This frame carries the right-hand wheels of a tracked pool robot and bolts to the side of its tub. Datum: the frame's back face at axle height, midway between the axles; x rearward, h up, depth outward, in mm. Two 10 mm axles stand at x ±136, and their wheels' hubs begin at depth 21. Two pinions with 14 mm hubs turn at x 102, h 0 and x −160, h −24, with their teeth from depth 15.2. The tub offers six 8.6 mm bosses, 7.5 long, at x/h 106/−33, 160/−30, 136/44, −100/−31, −104/34 and −150/36. A cover plate is screwed on at x ±38, h 0, depth 36. Wheels and track leave 15 of depth, except at the hubs and midway between the wheels. A drop puts 400 N on one wheel, 35.5 out from the back. Pool water, 20,000 a year.

The drop decides the form: 400 N acting 35.5 mm out tries to tear the axle from a shallow frame. I mould a ribbed pan in PP-GF30, 390 × 118 mm and 13 mm deep, with a 2.5 mm floor and its open side outward.

Each axle is pressed into a 17 mm boss, 20.8 mm long, which stops just short of the wheel's hub. Above the boss's thicker foot the moment is 400 × 30.8 = 12,300 N mm, or about 29 MPa without the ribs. Ribs fan out from the boss to the rim and the screws, and a ring ties them.

The pinions' hubs run in 14.5 mm bores moulded in the same piece, which fixes the gears' centres to the axles. The socket at x 106 fits its tub boss closely and locates the frame; the other five have play. Two cups between the wheels reach out to the cover plate.

CAD program (CadQuery, mm):

```python
"""Right frame. The back face lies on z = 0 and +z points outward; in the finished part +y points down, so h is -y."""

import math
import cadquery as cq

WALL = 2.5
DRAFT = 0.7
AXLE_X, AXLE_Z = 136, 66
WHEEL_Y = 139.5
MODULE = 2
RING_TEETH = 48
PINION_TEETH = 14
GEAR_Y = 139.2
PINION_HUB_R = 7
GEAR_CENTRES = MODULE * (RING_TEETH - PINION_TEETH) / 2
DRIVE_X = AXLE_X - GEAR_CENTRES
AXLE_D = 10
AXLE_HEAD = (15, 2.2)
BUSH_FLANGE = 1.2
HUB_Z = 6.7
FRAME_Y, FRAME_R, FRAME_DEPTH = 124, 59, 13
FRAME_SCREWS = [(106, 33), (160, 36), (136, 110), (-100, 35), (-104, 100), (-150, 102)]  # x and height above the pool floor, from which AXLE_Z is taken too; behind the wheels, and the first one's boss locates the frame
FRAME_SEAT, FRAME_RIB, AXLE_BOSS_R, AXLE_BOSS_L = 7.5, 2.2, 8.5, WHEEL_Y + HUB_Z - BUSH_FLANGE - 0.2 - FRAME_Y
FRAME_RING, FRAME_FANS = 19, {AXLE_X: (0, 45, 270), -AXLE_X: (80, 180, 225, 275)}
PLATE_CUP_X = 38
PLATE_CUP_Y = 160
BRUSH_ANGLE = 45
BRUSH_X = -AXLE_X - GEAR_CENTRES * math.cos(math.radians(BRUSH_ANGLE))
BRUSH_Z = AXLE_Z - GEAR_CENTRES * math.sin(math.radians(BRUSH_ANGLE))
SIDES = (-1, 1)
UP, DOWN = (0, 0, 1), (0, 0, -1)


def tan(angle):
    return math.tan(math.radians(angle))


def polar(r, angle):
    return r * math.cos(math.radians(angle)), r * math.sin(math.radians(angle))


def peg(at, way, r, length, draft=0.0):
    """A round feature from a point along a way; its radius falls by the draft."""
    if draft:
        return cq.Solid.makeCone(r, r - length * tan(draft), length, cq.Vector(*at), cq.Vector(*way))
    return cq.Solid.makeCylinder(r, length, cq.Vector(*at), cq.Vector(*way))


def rib(a, b, t, z0, z1, draft=DRAFT):
    """A wall from a to b, t thick at z0."""
    dx, dy = b[0] - a[0], b[1] - a[1]
    length, lean = math.hypot(dx, dy), (z1 - z0) * tan(draft)
    plane = cq.Plane(origin=((a[0] + b[0]) / 2, (a[1] + b[1]) / 2, z0), xDir=(dx, dy, 0), normal=(0, 0, 1))
    return (
        cq.Workplane(plane)
        .rect(length, t)
        .workplane(offset=z1 - z0)
        .rect(length - 2 * lean, t - 2 * lean)
        .loft(ruled=True)
    )


def frame_ribs():
    """A spine and cross ribs; round each axle a fan of ribs to the rim and to the screws, tied by a ring."""
    high, reach = FRAME_DEPTH - 0.3, FRAME_R - 1.5
    ribs = cq.Workplane().add(rib((-AXLE_X, 0), (AXLE_X, 0), FRAME_RIB, 2, high))
    for x in (-75, 0, 75):
        ribs.add(rib((x, -reach), (x, reach), FRAME_RIB, 2, high))
    for x, turns in FRAME_FANS.items():
        for turn in turns:
            dx, dy = polar(reach, turn)
            ribs.add(rib((x, 0), (x + dx, dy), FRAME_RIB, 2, high))
        for a, z in FRAME_SCREWS:
            if a * x > 0:
                ribs.add(rib((x, 0), (a, z - AXLE_Z), FRAME_RIB + 0.8, 2, high))
        ribs.add(
            cq.Workplane("XZ", origin=(x, 0, 0))
            .polyline([(FRAME_RING, 2), (FRAME_RING + FRAME_RIB, 2), (FRAME_RING + FRAME_RIB - 0.12, high), (FRAME_RING + 0.12, high)])
            .close()
            .revolve(360, (0, 0, 0), (0, 1, 0))
        )
    return ribs


def make_right_frame():
    top, axles = GEAR_Y - FRAME_Y - 0.2, [(side * AXLE_X, 0) for side in SIDES]
    pinions, screws = [(DRIVE_X, 0), (BRUSH_X, BRUSH_Z - AXLE_Z)], [(x, z - AXLE_Z) for x, z in FRAME_SCREWS]
    bosses, holes = cq.Workplane(), cq.Workplane()

    for at in axles:
        bosses.add(peg((*at, 1), UP, AXLE_BOSS_R, AXLE_BOSS_L - 1, DRAFT))
        bosses.add(peg((*at, 1), UP, 10.3, AXLE_HEAD[1] + WALL - 1, DRAFT))
        holes.add(peg((*at, 0), UP, AXLE_D / 2 - 0.04, AXLE_BOSS_L))
        holes.add(peg((*at, 0), UP, AXLE_HEAD[0] / 2 + 0.2, AXLE_HEAD[1]))
        holes.add(peg((*at, 2), UP, 5.7, 0.8, 45))

    for at in pinions:
        bosses.add(peg((*at, 1), UP, PINION_HUB_R + 2.8, top - 1, DRAFT))
        holes.add(peg((*at, top), DOWN, PINION_HUB_R + 0.25, top, 0.55))

    for k, at in enumerate(screws):
        bosses.add(peg((*at, 1), UP, 7.2, FRAME_DEPTH - 1, DRAFT))
        holes.add(peg((*at, 0), UP, 2.25, FRAME_DEPTH))
        holes.add(peg((*at, FRAME_SEAT + WALL), UP, 4.6, 4, -DRAFT))
        holes.add(peg((*at, 0), UP, 5.3, 1, 45))
        # They take the tub's bosses.
        holes.add(peg((*at, FRAME_SEAT), DOWN, 4.6 if k else 4.35, FRAME_SEAT + 1, -DRAFT))

    for side in SIDES:
        x = side * PLATE_CUP_X
        bosses.add(peg((x, 0, 1), UP, 6.4 + WALL - 2 * tan(1.5), PLATE_CUP_Y - FRAME_Y - 1, 1.5))
        holes.add(peg((x, 0, -1), UP, 6.4, PLATE_CUP_Y - FRAME_Y - WALL + 1, 1.5))
        holes.add(peg((x, 0, 20), UP, 2.2, 20))

    pocket = (
        cq.Workplane(origin=(0, 0, FRAME_DEPTH))
        .slot2D(2 * (AXLE_X + FRAME_R - WALL), 2 * (FRAME_R - WALL))
        .extrude(WALL - FRAME_DEPTH, taper=DRAFT)
    )
    return (
        cq.Workplane()
        .slot2D(2 * (AXLE_X + FRAME_R), 2 * FRAME_R)
        .extrude(FRAME_DEPTH, taper=DRAFT)
        .cut(pocket)
        .union(bosses)
        .union(frame_ribs())
        .cut(holes)
        .mirror("XZ")
    )


result = make_right_frame()
```
